One of two rotary blades side by side in a mower deck. It has to cut grass and lift it into the air stream.

- Drive: an upright spindle at 2,700 rpm, anticlockwise seen from above. It ends in a boss 26 × 20 mm with 3 mm corner radii, 4.5 mm high. An M12 bolt with a 44 mm washer clamps the blade from below.
- The second blade, a mirror image, turns the other way on an axis 610 mm off and is geared a quarter turn apart. The two circles must overlap by at least 15 mm.
- The housing wall has an inside radius of 325 mm round the spindle.
- Baffles near the wall reach down to 25 mm above the blade's underside.
- Tip speed below 96.5 m/s.
- Sand, stones and roots; must take resharpening.
- 1,000 a year.

A blade that meets stones at 90 m/s must hold an edge without shattering, so it's 42CrMo4, cut from 5 mm plate, bent, hardened and ground.

It's 631 mm long and 60 mm wide, or 67 mm across the wings. The circles then overlap by 24 mm, and the outermost corners pass 7 mm from the housing. The leading edge of each arm is bevelled at 30° over its outer 148 mm, with a 0.5 mm land.

Behind the edge, the trailing part of the last 100 mm is bent up about 29° as a wing that lifts the grass. Its top is 20 mm above the underside, 5 mm below the baffles. A 10 mm slot at the wing's root frees it for bending.

A 26.3 × 20.3 mm hole fits the boss and carries the torque. Each arm pulls outwards with about 9.6 kN, or 48 MPa across the hole.

The weak spot is the neck beside the slot, only 30 mm wide. The tip pulls on it with 5.5 kN, 18 mm off its middle towards the slot and 4 mm above it, which makes about 350 MPa at the slot's root. In sharp corners there, hardening or a stone could start a crack and the tip could fly off, so the slot ends in a full 5 mm radius. That keeps the peak below twice the 350 MPa, and hardened 42CrMo4 yields at 900 MPa or more.

The model, in CadQuery:

```python
"""Right blade."""

from math import atan2, cos, radians, sin, tan
import cadquery as cq

SIDES = (-1, 1)  # the blade's two arms
BLADE_L, BLADE_W, BLADE_T, BLADE_EDGE, BEVEL = 635, 60, 5, 150, 30


def fold(x, trail, width, r):
    """A wing bent up towards its trailing side, with inside radius r."""
    w, t = BLADE_W / 2, BLADE_T
    bend, end = (8, t / 2), (w + 6, 18)  # on the middle line
    a = atan2(end[1] - bend[1], end[0] - bend[0])
    cy, cz = bend[0] - (r + t / 2) * tan(a / 2), r + t  # centre of the bend

    def on_bend(radius, angle):
        return trail * (cy + radius * sin(angle)), cz - radius * cos(angle)

    dy, dz = t / 2 * sin(a), t / 2 * cos(a)
    return (
        cq.Workplane("YZ", origin=(x, 0, 0))
        .moveTo(-trail * w, 0)
        .lineTo(trail * cy, 0)
        .threePointArc(on_bend(r + t, a / 2), on_bend(r + t, a))
        .lineTo(trail * (end[0] + dy), end[1] - dz)
        .lineTo(trail * (end[0] - dy), end[1] + dz)
        .lineTo(*on_bend(r, a))
        .threePointArc(on_bend(r, a / 2), (trail * cy, t))
        .lineTo(-trail * w, t)
        .close()
        .extrude(width / 2, both=True)
    )


def blade_blank(side):
    # Two cutting edges lead, two wings trail and lift the grass
    w, t, tip = BLADE_W / 2, BLADE_T, BLADE_L / 2 - 2
    blank = cq.Workplane("XY").box(2 * tip - 220, BLADE_W, t, centered=(True, True, False))
    for s in SIDES:
        trail = s * side
        # The slot beside the neck ends in a 5 mm radius, which stops just short of the bend
        x, y = s * (tip - 105), trail * 4.7
        neck = (
            cq.Workplane("XY")
            .moveTo(x - 5, -trail * w)
            .lineTo(x - 5, y)
            .threePointArc((x, 0), (x + 5, y))
            .lineTo(x + 5, -trail * w)
            .close()
            .extrude(t)
        )
        blank = blank.union(fold(s * (tip - 50), trail, 100, 10)).union(neck)
    return blank.cut(cq.Workplane("XY").box(26.3, 20.3, 20).edges("|Z").fillet(3))


side = -1  # right blade; 1 gives its mirror image

run = BLADE_T / tan(radians(BEVEL))
result = blade_blank(side)
for s in SIDES:
    lead = -s * side
    bevel = (
        cq.Workplane("YZ", origin=(s * BLADE_L / 2, 0, 0))
        .polyline([
            (lead * BLADE_W / 2, 0.5),
            (lead * BLADE_W / 2, BLADE_T + 0.5),
            (lead * (BLADE_W / 2 - run), BLADE_T + 0.5),
        ])
        .close()
        .extrude(BLADE_EDGE, both=True)
    )
    result = result.cut(bevel)
```
